- 300 a year; the shop has no gear grinder.
- The gear drives the hollow input of a robot's base reducer from a pinion beside it.
- Datum: the input's lower end face, distances downward.
- Input: 58 mm spigot, standing 7 mm out of the reducer, with six M4 threads on a 50 mm circle.
- Pinion: 23 teeth, module 1.25, 20° pressure angle, 60 mm off the axis, teeth from 8 to 22 mm below the datum.
- A 38 mm cable sleeve runs through the middle at another speed.
- Room: 120 mm bore, floor 49 mm below the datum.
- Load: 23 N m peak, the reducer's losses included, at up to 1,440 rpm, both directions, in grease.

A centre distance of 60 mm at module 1.25 makes 96 teeth in all, so this gear has 73. Peak tooth force is 23 / 0.0456 = 504 N. On the 11 mm of face that meshes, that is about 84 MPa in bending, so wear matters more than strength. Hence 16MnCr5, hobbed and case-hardened.

The flanks can't be ground after the quench. The case is kept thin, each tooth is 0.05 mm thinner than nominal, and the gear is run in with its pinion. Only the 58 mm seat is ground, last, so that it centres the teeth.

The toothed rim is 12 mm thick. A 66 mm hub carries it down from the input to the pinion's level and leaves room for the pinion's end above the rim. A 3 mm recess takes the spigot. The 42 mm bore clears the sleeve by 2 mm all round, and six 4.5 mm holes take the screws.

The model, in FreeCAD:

```python
"""Centre gear. The shop has no gear grinder: both J1 gears keep their hobbed flanks under a thin case, with backlash for the quench, and are run in as a pair.
Origin on the toothed rim's lower face, 23 mm below the input's lower end face; z runs up, toward the reducer."""

import math
import FreeCAD as App
import Part
from FreeCAD import Vector

THREADS = {3: (0.5, 2.5, 3.4, 5.5), 4: (0.7, 3.3, 4.5, 7), 5: (0.8, 4.2, 5.5, 8.5), 6: (1, 5, 6.6, 10), 8: (1.25, 6.8, 9, 13),
           10: (1.5, 8.5, 11, 16), 12: (1.75, 10.2, 13.5, 18)}  # pitch, tap drill, clearance hole, cap head


def polar(r, angle):
    return r * math.cos(math.radians(angle)), r * math.sin(math.radians(angle))


def ring(pcd, count):
    return [polar(pcd / 2, 360 * k / count) for k in range(count)]


def joined(runs):
    edges = []
    for run, then in zip(runs, runs[1:] + runs[:1]):
        if len(run) == 3:
            edges.append(Part.Arc(*run).toShape())
        if (run[-1] - then[0]).Length > 1e-6:
            edges.append(Part.LineSegment(run[-1], then[0]).toShape())
    return Part.Face(Part.Wire(edges))


def spun(profile):
    """Revolves a half section of (radius, station) corners about the z axis."""
    points = [Vector(r, 0, z) for r, z in profile]
    face = Part.Face(Part.makePolygon(points + points[:1]))
    return face.revolve(Vector(0, 0, 0), Vector(0, 0, 1), 360)


J1_BORE = 42
J1_END = (58, 50, 4)  # input end: diameter, bolt circle, thread
MODULE = 1.25
WHEEL_TEETH = 73
WHEEL_T = 12
WHEEL_RECESS = 3
WHEEL_HUB = (66, 26)
BACKLASH = 0.05


def flank(module, teeth, backlash, foot, steps=4):
    """Radius and half angle in degrees up one involute flank, from the radius foot to the tip."""
    pressure, pitch = math.radians(20), module * teeth / 2
    base = pitch * math.cos(pressure)
    half = (math.pi * module / 2 - backlash) / (2 * pitch) + math.tan(pressure) - pressure
    first = max(base, foot)
    radii = [foot] * (foot < base) + [first + (pitch + module - first) * (k / steps) ** 1.4 for k in range(steps + 1)]
    side = []
    for r in radii:
        a = math.acos(min(base / r, 1))
        side.append((r, math.degrees(half - math.tan(a) + a)))
    return side


def gear_outline(teeth):
    side, runs = flank(MODULE, teeth, BACKLASH, MODULE * (teeth / 2 - 1.25)), []
    curve = [side[k] for k in (-5, -3, -1)]
    for k in range(teeth):
        middle = 360 * k / teeth
        rising = [Vector(*polar(r, middle - a)) for r, a in curve]
        falling = [Vector(*polar(r, middle + a)) for r, a in reversed(curve)]
        if len(side) > 5:
            r, a = side[0]
            runs += [[Vector(*polar(r, middle - a))], rising, falling, [Vector(*polar(r, middle + a))]]
        else:
            runs += [rising, falling]
    return joined(runs)


def hub_holes(end, thickness):
    d = THREADS[end[2]][2]
    return [Part.makeCylinder(d / 2, thickness, Vector(x, y, 0)) for x, y in ring(end[1], 6)]


def hub_bore(bore, end, thickness, recess):
    """Inside of a wheel that is screwed to a reducer's input end."""
    r = end[0] / 2
    return [(bore / 2, 0), (bore / 2, thickness - recess), (r, thickness - recess), (r, thickness - 0.3), (r + 0.3, thickness)]


gear = gear_outline(WHEEL_TEETH).extrude(Vector(0, 0, WHEEL_T))
hub = Part.makeCylinder(WHEEL_HUB[0] / 2, WHEEL_HUB[1] - WHEEL_T, Vector(0, 0, WHEEL_T))
gear = gear.fuse(hub).removeSplitter()
gear = gear.cut(spun([(0, 0), *hub_bore(J1_BORE, J1_END, WHEEL_HUB[1], WHEEL_RECESS), (0, WHEEL_HUB[1])]))
for hole in hub_holes(J1_END, WHEEL_HUB[1]):
    gear = gear.cut(hole)

result = gear
Part.show(result)
```
